- Passes finger pressure from a closed keypad film to 26 switches. One a keypad, 500 a year.
- Datum: centre of the keypad plate's back; z towards the finger. The plate is 1.5 mm thick; the film lies 0.5 mm above it.
- Plate openings, each over one switch: round 13.1 at x = ±11.5 and ±34.5, y = 14.5; round 15.1 at (14.5, -42) and (35.5, -42); 13.6 x 7.6 at (10.5, -1) and (39.5, -1); 11.1 x 6.6 at x = 10.5, 25, 39.5, y = -14.5 and -27.5.
- One opening, 46.6 x 54.6 with 5.3 corners, at (-26, -22), over 12 switches: 3 columns 14 apart, 4 rows 12.5 apart.
- Circuit board at z = -4.5; switch tops at -1.35, closing after 0.25 mm.
- A key takes 2 to 3 N and must not close its switch at rest.
- Room: x ±51.8, y from -55 to 24.

Twenty-six loose keys would be slow to fit, so one silicone mat carries them all. It is pressed in a mould that parts at the mat's face.

The web is 1 mm thick and lies against the plate's back. The keys stand 2 mm above it, up to the film, with 0.3 mm of play in their openings. The large opening is filled by one pad flush with the plate, and its twelve keys rise 0.5 mm from that.

Behind each key a 3 mm pip, 0.2 mm high, ends at z = -1.2. That leaves 0.15 mm to the switch, so a key closes after 0.4 mm and rests open. Nine 3 mm feet reach down 3.5 mm to the board and hold the web against the plate between the keys. The outline, 101 x 75 mm, stays inside the room.

CAD program (CadQuery, mm):

```python
"""Key mat. Its face lies on z = 0 against the back of the keypad plate; a pip behind each key stands 0.15 over its switch as soldered, which closes after 0.25 more."""

import cadquery as cq

SHEET_T = 1.5
SPACER_T = 0.5
SOFT_KEYS, SOFT_KEY_D = [(23 * (i - 1.5), 14.5) for i in range(4)], 12.5
RUN_KEYS, RUN_KEY_D = [(14.5, -42), (35.5, -42)], 14.5
BAR_KEYS, BAR_KEY = [(10.5, -1), (39.5, -1)], (13, 7)
MENU_KEYS, MENU_KEY = [(10.5 + 14.5 * i, y) for y in (-14.5, -27.5) for i in range(3)], (10.5, 6)
NUMBER_PAD_AT, NUMBER_PAD = (-26, -22), (46, 54)
NUMBER_KEYS = [(NUMBER_PAD_AT[0] + 14 * i, NUMBER_PAD_AT[1] + 12.5 * (j - 1.5)) for j in range(4) for i in (-1, 0, 1)]
MAT_AT = (-1, -14.5)
MAT = (101, 75)
MAT_T = 1
PIP_D = 3
PIP_H = 0.2
KEY_POST_L = 6


def rounded_blocks(spots, size, r, z, t):
    return cq.Workplane("XY").workplane(offset=z).pushPoints(spots).rect(*size).extrude(t).edges("|Z").fillet(r)


MAT_FEET = [(x, y) for x in (-49, 0, 47) for y in (-50, -20, 6)]

mat = rounded_blocks([MAT_AT], MAT, 3, -MAT_T, MAT_T)

# the keys reach up to the film
KEY_H = SHEET_T + SPACER_T
for spots, d in ((SOFT_KEYS, SOFT_KEY_D), (RUN_KEYS, RUN_KEY_D)):
    mat = mat.union(cq.Workplane("XY").pushPoints(spots).circle(d / 2).extrude(KEY_H))
for spots, size in ((BAR_KEYS, BAR_KEY), (MENU_KEYS, MENU_KEY)):
    mat = mat.union(rounded_blocks(spots, size, 1, 0, KEY_H))
mat = mat.union(rounded_blocks([NUMBER_PAD_AT], NUMBER_PAD, 5, 0, SHEET_T))
mat = mat.union(rounded_blocks(NUMBER_KEYS, (11, 9.5), 2, SHEET_T, SPACER_T))

back = cq.Workplane("XY").workplane(offset=-MAT_T)
pips = (
    back.pushPoints(SOFT_KEYS + RUN_KEYS + BAR_KEYS + MENU_KEYS + NUMBER_KEYS)
    .circle(PIP_D / 2)
    .extrude(-PIP_H)
)
# feet that stand on the key board
feet = back.pushPoints(MAT_FEET).circle(1.5).extrude(SHEET_T + MAT_T - KEY_POST_L)

result = mat.union(pips).union(feet)
```
